A robot of 45 kg laden that steers by driving its two sides at different speeds needs tyres, 600 a year. Each rolls at 85 mm radius, carries 110 N with three times that in knocks, passes on 15 N m, and is dragged sideways in every turn on concrete and paving. It is stretched over a metal rim 132 mm across and 36 mm wide, which has twelve half-round grooves of 3 mm radius along its surface. On both sides of the rim a cover flange 135 mm across and 3 mm thick follows, and the tyre must close round it.

Sideways scrubbing wants a tough, elastic rubber, and a tyre without air can't go flat. I take solid natural rubber, pressed in a mould of two side plates and four tread segments, which pull back radially from the tread.

The bore is moulded at 129.2 mm, 2 % under the rim, so the tyre grips by its own stretch. Twelve ribs in the rim's grooves carry the torque: 15 N m / 66 mm / 12 = 19 N each. Beside the rim the bore steps out to go round the flanges.

The stretch moves ribs and steps outward by about 1.4 mm with the bore, so both are moulded further in. The ribs are centred on the moulded bore, at 64.6 mm radius, and stand 3 mm out of it, which fills the grooves. Centred on the rim's 66 mm, they would stand only 1.6 mm out. The steps are moulded at 132 mm across, with flared mouths; the rim stretches them to just under the flanges' 135 mm, and they close. Moulded at 135.4 mm, to slip over the flanges, they would end up some 1.5 mm clear all round.

Solid rubber alone would be hard and heavy. From each side 36 holes run in to a 6 mm web at the middle, and let the wall give. They taper from 6.6 mm at the web to about 7.5 mm at the face, so the core pins draw out. Smaller 2 mm holes lie between them.

The tyre is 47 mm wide with rounded shoulders. Its tread grooves are 1 mm deep and 1.4 mm wide, in 16 repeats.

CAD program (CadQuery, mm):

```python
"""Tyre."""

from math import cos, radians, sin
import cadquery as cq

SMALL_PRESS = 0.04
TYRE_R = 85
TYRE_HALF, SHOULDER_R = 23.5, 4.5
CROWN = [(TYRE_R, 2), (84.3, 8.5), (81, TYRE_HALF)]  # the tread's ribs lie on cones
TYRE_STRETCH = 1.4  # its bore is moulded 2 % under the rim
TYRE_HOLES, TYRE_HOLE_R, TYRE_HOLE_D, TYRE_WEB = 36, 73, 7.6, 6
SIPE_HOLE_R, SIPE_HOLE_D, SIPE_HOLE_FLOOR = 76, 2, 19
TREAD_BLOCKS, TREAD_DEPTH, TREAD_GROOVE = 16, 1, 1.4
RIM_R = 66
RIM_HALF = 18
RIM_KEYS, RIM_KEY_D = 12, 6  # ribs in the tyre's bore fill grooves in the rim and carry the torque
COVER_R = 67.5
COVER_FLANGE = 21


def polar(r, angle):
    return r * cos(radians(angle)), r * sin(radians(angle))


def ring_of(r, count, start=0):
    return [polar(r, start + 360 * k / count) for k in range(count)]


def across(half):
    return [*half, *[(x, -y) for x, y in reversed(half)]]


def inset(corners, by):
    """An open line of corners moved to its left."""
    ways = [(cq.Vector(b) - cq.Vector(a)).normalized() for a, b in zip(corners, corners[1:])]
    lefts = [cq.Vector(-w.y, w.x) for w in (ways[0], *ways, ways[-1])]
    moved = [cq.Vector(c) + (a + b) * (by / (1 + a.dot(b))) for c, a, b in zip(corners, lefts, lefts[1:])]
    return [(p.x, p.y) for p in moved]


def turned(corners):
    """Revolves corners (r, z) about z."""
    return cq.Workplane("XZ").polyline(corners).close().revolve(360, (0, 0, 0), (0, 1, 0))


def ring_of_copies(part, count, start):
    """Copies of part turned about z."""
    return cq.Workplane("XY").polarArray(0, start, 360, count).eachpoint(lambda loc: part.val().moved(loc))


def tyre_section():
    bore, ledge = RIM_R - TYRE_STRETCH, COVER_R - TYRE_STRETCH - 0.1  # as moulded; on the rim the ledge closes round the cover's flange
    half = [*CROWN, (ledge + 0.8, TYRE_HALF), (ledge, COVER_FLANGE), (ledge, RIM_HALF), (bore, RIM_HALF)]
    return across(half)


def tread_block():
    """The grooves of one repeat of the tread, laid flat: x round the tyre, y across it."""
    lines = [[(-10, 0), (10, 0)]]
    for s in (1, -1):
        for y, jog in ((3.5, 3), (10.5, 3.5)):
            lines.append([(-15, s * (y + jog)), (-9, s * (y + jog)), (-6.5, s * y), (6.5, s * y), (9, s * (y + jog)), (15, s * (y + jog))])
        lines += [[(x, s * 14), (x, s * 19)] for x in (-3.5, 0, 3.5)]
    return [inset(line, TREAD_GROOVE / 2) + inset(line, -TREAD_GROOVE / 2)[::-1] for line in lines]


KEY_SPOTS = ring_of(RIM_R - TYRE_STRETCH, RIM_KEYS, 180 / RIM_KEYS)  # on the moulded bore; the stretch carries them out to the rim's grooves

grooves = cq.Workplane("YZ", origin=(TYRE_R - 8, 0, 0))
for corners in tread_block():
    grooves = grooves.polyline(corners).close()
grooves = grooves.extrude(10).cut(
    turned(across([*[(r - TREAD_DEPTH, z) for r, z in CROWN], (RIM_R, TYRE_HALF)]))
)

hole_pin = cq.Solid.makeCone(
    TYRE_HOLE_D / 2 - 0.5, TYRE_HOLE_D / 2, TYRE_HALF, pnt=cq.Vector(TYRE_HOLE_R, 0, TYRE_WEB / 2)
)
sipe_pin = (
    cq.Workplane("XY", origin=(*polar(SIPE_HOLE_R, 180 / TYRE_HOLES), SIPE_HOLE_FLOOR))
    .circle(SIPE_HOLE_D / 2)
    .extrude(TYRE_HALF + 1 - SIPE_HOLE_FLOOR)
)
core_pins = cq.Workplane(obj=hole_pin).union(sipe_pin).mirror("XY", union=True)

keys = cq.Workplane("XY").pushPoints(KEY_SPOTS).circle((RIM_KEY_D + SMALL_PRESS) / 2).extrude(RIM_HALF, both=True)

tyre = (
    turned(tyre_section())
    .edges("%CIRCLE")
    .edges(cq.selectors.RadiusNthSelector(-3))  # the shoulders
    .fillet(SHOULDER_R)
    .union(keys)
    .cut(ring_of_copies(core_pins, TYRE_HOLES, 120 / TYRE_HOLES))
    .cut(ring_of_copies(grooves, TREAD_BLOCKS, 180 / TREAD_BLOCKS))
)

result = tyre
```
